- Compound gear in a servo's train: takes 3.5:1 from the second gear and gives 2.7:1 to the output.
- Turns on a fixed steel pin, 1.5 mm. Datum: pin axis; z = 0 is the top of the gear it rests on.
- Input: 10-tooth pinion, module 0.4, 20°, shift 0.35, centres 9.2 mm, z = 5.3 to 9.3.
- Output: 27-tooth wheel, module 0.6, 20°, centres 11.3 mm, z = 0.1 to 5.3. Above it, that wheel's hub has a radius of 3.6 mm.
- A fixed boss, 4.2 mm across, holds the pin's upper end and comes down to z = 7.4. The case roof is at z = 10.3; round the output's axis, the fixed seat of its bush comes down to z = 9.5, out to a radius of 5.7 mm.
- At stall: 21 N on the input teeth, 45 N on the output teeth. 180 rpm at most.
- Greased for life; 100,000 pieces a year.

The ratios and mates give a 35-tooth wheel and a 10-tooth pinion. Acetal carries both: 45 N on a 5.2 mm contact at module 0.6 is 14 MPa, or about 45 MPa with form and notch, against a yield of 65 MPa. A mould makes the two sets of teeth true to one bore.

The pinion is below, 5.6 mm tall, so it covers the whole output wheel and leaves 0.3 mm between the two wheels. The input wheel above is 3.6 mm thick and 14.8 mm across, which just passes the output's hub.

The fixed boss comes down lower than the wheel's top. The wheel is therefore a cup, 10.6 mm across and 2.2 mm deep, and the boss holds the pin from inside it. A ring 0.2 mm high meets the boss with 0.2 mm of float. The 1.53 mm bore runs on 6.9 mm of pin. Three small bosses on the web take the gates.

CAD program (FreeCAD, mm):

```python
"""Third gear."""

import math
import FreeCAD as App
import Part
from FreeCAD import Vector


class Mesh:
    def __init__(self, module, pinion, wheel, centres, shift, addendum, backlash):
        self.module, self.pinion, self.wheel, self.centres = module, pinion, wheel, centres
        self.shift, self.addendum, self.backlash = shift, addendum, backlash


FREE_DRAFT = 3
LEAD_IN = 0.3
INSIDE_R = 0.5
MESH_2 = Mesh(0.3, 10, 50, 9.2, 0.4, 0.95, (0, 0.05))
MESH_3 = Mesh(0.4, 10, 35, MESH_2.centres, 0.35, 0.9, (0.02, 0.02))
MESH_4 = Mesh(0.6, 10, 27, 11.3, 0.35, 0.9, (0.03, 0))
PRESSURE_ANGLE, ROOT_CLEARANCE = 20, 0.25  # the clearance is in modules
PIN_D = 1.5
GEAR_PLAY = 0.03
GEAR_BORE = PIN_D + GEAR_PLAY
WHEEL_GAP = 0.3
CENTRE_BOSS_D = 4.2
GEAR_3_FACE, GEAR_3_RECESS_D, GEAR_3_WEB, GEAR_3_HUB_H = 3.6, 10.6, 1.4, 0.2
WHEEL_FACE, PINION_OVER = 5.2, 0.1  # the output wheel, and by how much gear 3's pinion begins below it
GEAR_3_PINION = PINION_OVER + WHEEL_FACE + WHEEL_GAP
GEAR_3_H = GEAR_3_PINION + GEAR_3_WEB + GEAR_3_HUB_H
GATES, DIMPLE_D, DIMPLE_H, GATE_BOSS_D = 3, 1.5, 0.2, 2.2
GEAR_3_GATE_R = 4.0


def edges_at(part, z):
    return [e for e in part.Edges if abs(e.BoundBox.ZMin - z) < 1e-3 and abs(e.BoundBox.ZMax - z) < 1e-3]


def narrowing(length, taper):
    return length * math.tan(math.radians(taper))


def lead_in(z, d, way, size=LEAD_IN):
    """Cone that chamfers the mouth of a hole at height z; way is +1 where the hole runs upward from its mouth."""
    return Part.makeCone(d / 2 + size, d / 2, size, Vector(0, 0, z), Vector(0, 0, way))


def polar(radius, angle, z):
    return Vector(radius * math.cos(angle), radius * math.sin(angle), z)


def involute(angle):
    return math.tan(angle) - angle


def wheel_shift(mesh):
    """The profile shift that closes the mesh at its centres."""
    pressure, count = math.radians(PRESSURE_ANGLE), mesh.pinion + mesh.wheel
    working = math.acos(mesh.module * count / 2 * math.cos(pressure) / mesh.centres)
    return (involute(working) - involute(pressure)) * count / 2 / math.tan(pressure) - mesh.shift


def root_radius(mesh, count, shift):
    return mesh.module * (count / 2 + shift - mesh.addendum - ROOT_CLEARANCE)


def pinion_tip_r(mesh):
    return mesh.centres - root_radius(mesh, mesh.wheel, wheel_shift(mesh)) - mesh.module * ROOT_CLEARANCE


def wheel_tip_r(mesh):
    return mesh.centres - root_radius(mesh, mesh.pinion, mesh.shift) - mesh.module * ROOT_CLEARANCE


def spline(points):
    curve = Part.BSplineCurve()
    curve.interpolate(points)
    return curve.toShape()


def teeth(z, mesh, count, shift, tip_r, backlash, turn):
    """Involute spur teeth; one full radius joins the two flanks of each gap. One tooth lies turn pitches from -y."""
    pressure, pitch = math.radians(PRESSURE_ANGLE), 2 * math.pi / count
    base_r, root_r = mesh.module * count / 2 * math.cos(pressure), root_radius(mesh, count, shift)
    half_tooth = (math.pi / 2 + 2 * shift * math.tan(pressure) - backlash / mesh.module) / count + involute(pressure)
    half_gap, fillet_r = pitch / 2 - half_tooth, mesh.module
    for _ in range(40):
        lean = math.acos(base_r / (root_r + fillet_r))
        fillet_r = base_r * (involute(lean) + half_gap)
    first, last = lean - half_gap, math.tan(math.acos(base_r / tip_r))
    rolls = [first + (last - first) * k / 5 for k in range(6)]
    flank = [(base_r * math.hypot(1, roll), half_tooth - roll + math.atan(roll)) for roll in rolls]
    outline = []
    for k in range(count):
        middle = -math.pi / 2 + (k + turn) * pitch
        rising = [polar(r, middle - half, z) for r, half in flank]
        falling = [polar(r, middle + half, z) for r, half in flank]
        following = polar(flank[0][0], middle + pitch - flank[0][1], z)
        outline += [spline(rising),
                    Part.Arc(rising[-1], polar(tip_r, middle, z), falling[-1]).toShape(),
                    spline(falling[::-1]),
                    Part.Arc(falling[0], polar(root_r, middle + pitch / 2, z), following).toShape()]
    return Part.Face(Part.Wire(outline))


def pinion_teeth(z, mesh):
    return teeth(z, mesh, mesh.pinion, mesh.shift, pinion_tip_r(mesh), mesh.backlash[0], mesh.pinion % 2 / 2)


def wheel_teeth(z, mesh):
    return teeth(z, mesh, mesh.wheel, wheel_shift(mesh), wheel_tip_r(mesh), mesh.backlash[1], 0.5)


def gate_spots(radius, z):
    return [polar(radius, math.pi / 2 + 2 * math.pi * k / GATES, z) for k in range(GATES)]


def dimples(z, way, radius):
    """The hollows round a gear's gates in the face at z; way is +1 where they run upward into the gear."""
    floor_r = DIMPLE_D / 2 - narrowing(DIMPLE_H, 20)
    return [Part.makeCone(DIMPLE_D / 2, floor_r, DIMPLE_H, spot, Vector(0, 0, way)) for spot in gate_spots(radius, z)]


def slot(inner, outer, width):
    """Outline of a slot with round ends centred on inner and outer."""
    along = (outer - inner).normalize() * (width / 2)
    side = Vector(-along.y, along.x, 0)
    return Part.Wire([Part.LineSegment(inner - side, outer - side).toShape(),
                      Part.Arc(outer - side, outer + along, outer + side).toShape(),
                      Part.LineSegment(outer + side, inner + side).toShape(),
                      Part.Arc(inner + side, inner - along, inner - side).toShape()])


top, web_top = GEAR_3_PINION + GEAR_3_FACE, GEAR_3_PINION + GEAR_3_WEB
depth = top - web_top
draft = narrowing(depth, FREE_DRAFT)

part = pinion_teeth(0, MESH_4).extrude(Vector(0, 0, GEAR_3_PINION))
part = part.fuse(wheel_teeth(GEAR_3_PINION, MESH_3).extrude(Vector(0, 0, GEAR_3_FACE))).removeSplitter()

recess = Part.makeCone(GEAR_3_RECESS_D / 2 - draft, GEAR_3_RECESS_D / 2, depth, Vector(0, 0, web_top))
recess.rotate(Vector(0, 0, 0), Vector(0, 0, 1), 90)  # the seam lies inside a gate boss
recess = recess.makeFillet(INSIDE_R, edges_at(recess, web_top))
part = part.cut(recess)

hub = Part.makeCone(CENTRE_BOSS_D / 2, CENTRE_BOSS_D / 2 - narrowing(GEAR_3_HUB_H, 45), GEAR_3_HUB_H, Vector(0, 0, web_top))
part = part.fuse(hub).removeSplitter()
part = part.cut(Part.makeCylinder(GEAR_BORE / 2, GEAR_3_H))
part = part.cut(lead_in(0, GEAR_BORE, 1))

rise = Vector(0, 0, depth)
bosses = []
for inner, outer in zip(gate_spots(GEAR_3_GATE_R, web_top), gate_spots(GEAR_3_RECESS_D / 2, web_top)):
    bosses.append(Part.makeLoft([slot(inner, outer, GATE_BOSS_D),
                                 slot(inner + rise, outer + rise, GATE_BOSS_D - 2 * draft)], True, True))
part = part.fuse(bosses).removeSplitter()
part = part.cut(dimples(top, -1, GEAR_3_GATE_R))

result = part
Part.show(result)
```
